This member runs fore and aft along one side of a transplanter's liftable planting frame, and joins the front guard to the lift. From its front end and the machine's centre plane, it meets a 40 mm square upright below at 17.5 and 416 mm, a 6 mm bearing hanger below at 74 to 210 and 413 mm, a shelf leg's vertical M12 bolt at 228 and 440 mm, a 40 mm cross rail on its inner face at 411 mm, the lift bracket's vertical M12 bolt at 474 and 465 mm, and a 40 mm square arm at 524 mm, also centred on 465 mm; a sheet cover lies at 485.5 mm outboard. Up to 1,500 N hangs at the hanger's middle, wet soil is thrown at it, and 24 are needed a year.

The upright and the lift bolt lie 49 mm apart sideways. One tube 80 mm wide and 40 mm high covers both lines, from 405 to 485 mm, where a 40 mm tube would need a joggle or an extra bracket. It ends 0.5 mm inside the cover.

I saw it to 524 mm from 80 x 40 x 2 mm stainless 304, which needs no paint in wet soil. The 1,500 N acts 332 mm ahead of the lift bolt and gives 498 N m there. With the bolt's hole taken out, the section modulus is about 5,100 mm³, so the stress is about 100 MPa, under half the yield.

Both bolts pass through 18.25 mm holes. These take welded sleeves, so that tightening doesn't crush the 2 mm walls. The holes go straight through, and the same piece turned over serves on the other side.

The part in CadQuery (millimetres):

```python
"""Side rail. +x is outboard, and x = 0 is the tube's middle, 445 mm from the machine's centre plane. +z runs rearward from the front end.
SIDE_Y, LEG_Y and GUSSET_BOLTS count rearward from a point 294 mm behind that end."""

import cadquery as cq

GUSSET_BOLTS = (180, 360)
TUBE = 40
SIDE_X = 405
SIDE_W = 80
SIDE_Y = (-294, 230)
LEG_X = 440
LEG_Y = (-66, 450)
SLEEVE_HOLE = {6: 10.25, 8: 13.25, 10: 16.25, 12: 18.25}  # for the sleeves that keep a bolt from crushing a tube


def square_tube(w, h, wall, length):
    outer = cq.Workplane("XY").rect(w, h).extrude(length).edges("|Z").fillet(2 * wall)
    inner = cq.Workplane("XY").rect(w - 2 * wall, h - 2 * wall).extrude(length).edges("|Z").fillet(wall)
    return outer.cut(inner)


holes = (
    cq.Workplane("XZ")
    .pushPoints([
        (SIDE_W / 2 - TUBE / 2, GUSSET_BOLTS[0] - SIDE_Y[0]),
        (LEG_X - SIDE_X - SIDE_W / 2, LEG_Y[0] - SIDE_Y[0]),
    ])
    .circle(SLEEVE_HOLE[12] / 2)
    .extrude(TUBE, both=True)
)

result = square_tube(SIDE_W, TUBE, 2, SIDE_Y[1] - SIDE_Y[0]).cut(holes)
```
